- Side plate of a tilting camera tray. The same piece serves both sides. Datum: the tilt axis; y to the rear, z up, tray level.
- Axle, on one side: centred by a 6 mm pilot on the axis. Its three M3 screws, and those of the drive wheel on the other side, sit at radius 7 mm, at 90°, 210° and 330° from the rear. The axle's flange is 20 mm across.
- Tray rails, 6 mm square: an M3 screw into each end at y = -35 and 59, z = -41.
- Travel stop: a fixed 5 mm pin on one side, radius 16 mm, at 135°. The tray tilts 20° up and 90° down.
- A shutter lamp's lead passes at y = -21, z = -3.
- Load: 8.6 N a side from camera and tray; 3.5 N m if the drive runs into its stop.
- Outdoors, -15 to 40 °C. 20 needed yearly, two to each tray.

All the work here lies in one plane, so a routed plate of 3 mm phenolic laminate is enough.

The stop needs no part of its own. An arc slot 6 mm wide, centred on the 16 mm radius, spans the 110° of travel and lets the pin run free until either end. If the drive hits it, 3.5 N m at 16 mm is 219 N. On 5 x 3 mm of laminate that is 15 MPa. About 5 mm of plate remains outside the slot, and 3 mm between the slot and the axle's flange.

Both cheeks have the slot and the lamp hole, though only one side uses them. That way a single program and a single spare serve both sides.

The foot is 104 mm long to take both rails, with 3.4 mm of plate under their screw holes. From there the outline narrows to a rounded top 46 mm above the axis.

CAD program (OpenSCAD, mm):

```openscad
// Tray cheek, drawn flat about the tilt axis: x here is the brief's y, to the rear, and y here is its z, up.

$fn = 96;

M3_CLEAR = 3.2;
PLATE = 3;
TILT_UP = 20;
TILT_DOWN = 90;
AXLE_PILOT = 6;
AXLE_BOLT_R = 7;
STOP_R = 16;
STOP_ANGLE = 135;
STOP_SLOT = 6;
CHEEK_TOP = 46;
CHEEK_TOP_R = 11;
FOOT_R = 3;
// the tray's top face, its front and rear edges, and the side of its square rails
TRAY_Z = -35;
TRAY_Y = [-39, 63];
RAIL = 6;
LAMP_AT = [-21, -3];

function polar(radius, angle) = radius * [cos(angle), sin(angle)];

AXLE_BOLTS = [for (a = [90, 210, 330]) polar(AXLE_BOLT_R, a)];
RAILS_Y = [TRAY_Y[0] + RAIL / 2 + 1, TRAY_Y[1] - RAIL / 2 - 1];
RAIL_Z = TRAY_Z - PLATE - RAIL / 2;

foot = RAIL_Z - RAIL / 2 - 2;

function unit(v) = v / norm(v);

// The arc of radius r that rounds the corner at p, on a convex outline that runs anticlockwise.
function corner_arc(p, before, after, r, steps = 24) =
    let (
        u = unit(before - p),
        v = unit(after - p),
        centre = p + (u + v) * r / abs(cross(u, v)),
        start = atan2(-u[1], -u[0]) - 90,
        turn = acos(-u * v)
    )
    [for (i = [0 : steps]) centre + polar(r, start + turn * i / steps)];

// A convex polygon through the points, each corner rounded to its own radius.
module outline(points, radii) {
    n = len(points);
    polygon([
        for (i = [0 : n - 1])
            each corner_arc(points[i], points[(i + n - 1) % n], points[(i + 1) % n], radii[i])
    ]);
}

// A round-ended slot along an arc about the origin.
module arc_slot(radius, start, sweep, width) {
    end = start + sweep;
    steps = 44;
    cap_steps = 24;
    polygon(concat(
        [for (i = [0 : steps]) polar(radius + width / 2, start + sweep * i / steps)],
        [for (i = [1 : cap_steps - 1]) polar(radius, end) + polar(width / 2, end + 180 * i / cap_steps)],
        [for (i = [0 : steps]) polar(radius - width / 2, end - sweep * i / steps)],
        [for (i = [1 : cap_steps - 1]) polar(radius, start) + polar(width / 2, start + 180 + 180 * i / cap_steps)]
    ));
}

module cheek() {
    linear_extrude(PLATE)
        difference() {
            outline(
                [[TRAY_Y[0] - 1, foot], [TRAY_Y[1] + 1, foot], [TRAY_Y[1] + 1, TRAY_Z + 4],
                 [CHEEK_TOP_R, CHEEK_TOP], [4 - CHEEK_TOP_R, CHEEK_TOP], [TRAY_Y[0] - 1, TRAY_Z]],
                [FOOT_R, FOOT_R, CHEEK_TOP_R, CHEEK_TOP_R, CHEEK_TOP_R, CHEEK_TOP_R]
            );
            arc_slot(STOP_R, STOP_ANGLE - TILT_DOWN, TILT_DOWN + TILT_UP, STOP_SLOT);
            circle(d = AXLE_PILOT);
            for (p = concat(AXLE_BOLTS, [LAMP_AT], [for (y = RAILS_Y) [y, RAIL_Z]]))
                translate(p)
                    circle(d = M3_CLEAR);
        }
}

cheek();
```
